Inside the robot's battery box, a block of lithium cells must be kept off the metal walls while the robot bumps up and down 40 degree stairs. This part locates the block sideways and lengthways.

Datum is the middle of the box floor. The cell block is 330 long and 190 wide, with upright corners of 6 mm radius and, at one rear corner, a notch for its leads, 26 long and 73 wide. It is glued to a 1 mm rubber mat, which is glued to the floor, and weighs 5.2 kg. The box measures 344 by 208 inside. Its end walls are flat only up to 13 mm above the floor; higher up they are recessed by 5 mm. From 25 mm above the floor, two plastic vents in the front wall reach in to 2 mm from the block. The floor is flat and free for adhesive. One per robot, 60 a year.

The gap is 7 mm at the ends and 9 mm at the sides. A one-piece foam frame fills it all round, insulates the cells and gives a little under a knock. It is cut from sheet by laser and needs no tool.

Outside it is 344 × 208 mm, inside 330 × 190 with the cells' 6 mm corners, so the cells drop in and are centred.

The height is 12 mm. That stays below the recess in the end walls, so the foam is backed by flat metal over its whole height. Above the mat it still holds 11 mm of the block.

On a 40 degree stair the cells push lengthways with 5.2 × 9.81 × sin 40° = 33 N. The glued mat takes this over some 600 cm², with 0.0005 MPa in shear, so the foam is hardly loaded.

If the glue lets go, the foam must hold the block alone. Over the 111 × 11 mm beside the notch that is 0.027 MPa. Soft polyurethane foam goes nearly flat under that, so the sheet must be closed-cell polyethylene foam of about 45 kg/m³, which gives by a quarter, under 2 mm here, at about 0.05 MPa. A knock of about 2 g would still press a loose block against the vents, so the glue is checked whenever the hood is off.

CAD program (FreeCAD, mm):

```python
"""Cell frame."""

import FreeCAD as App
import Part
from FreeCAD import Vector

BATTERY_L = 360
BATTERY_HALF = 106
HOOD_T = 2
BATTERY_END_T = 8
CELLS = (330, 190, 58)
CELL_FRAME_T = 12


def rounded(xs, ys, radius, height):
    """A block from z = 0 with its upright edges rounded."""
    block = Part.makeBox(xs[1] - xs[0], ys[1] - ys[0], height, Vector(xs[0], ys[0], 0))
    upright = [e for e in block.Edges if e.BoundBox.ZLength > height / 2]
    return block.makeFillet(radius, upright)


END_X = BATTERY_L / 2 - BATTERY_END_T / 2
END_HALF = BATTERY_HALF - HOOD_T

x = END_X - BATTERY_END_T / 2
frame = rounded((-x, x), (-END_HALF, END_HALF), 2, CELL_FRAME_T)
cells = rounded((-CELLS[0] / 2, CELLS[0] / 2), (-CELLS[1] / 2, CELLS[1] / 2), 6, CELL_FRAME_T)

result = frame.cut(cells)
Part.show(result)
```
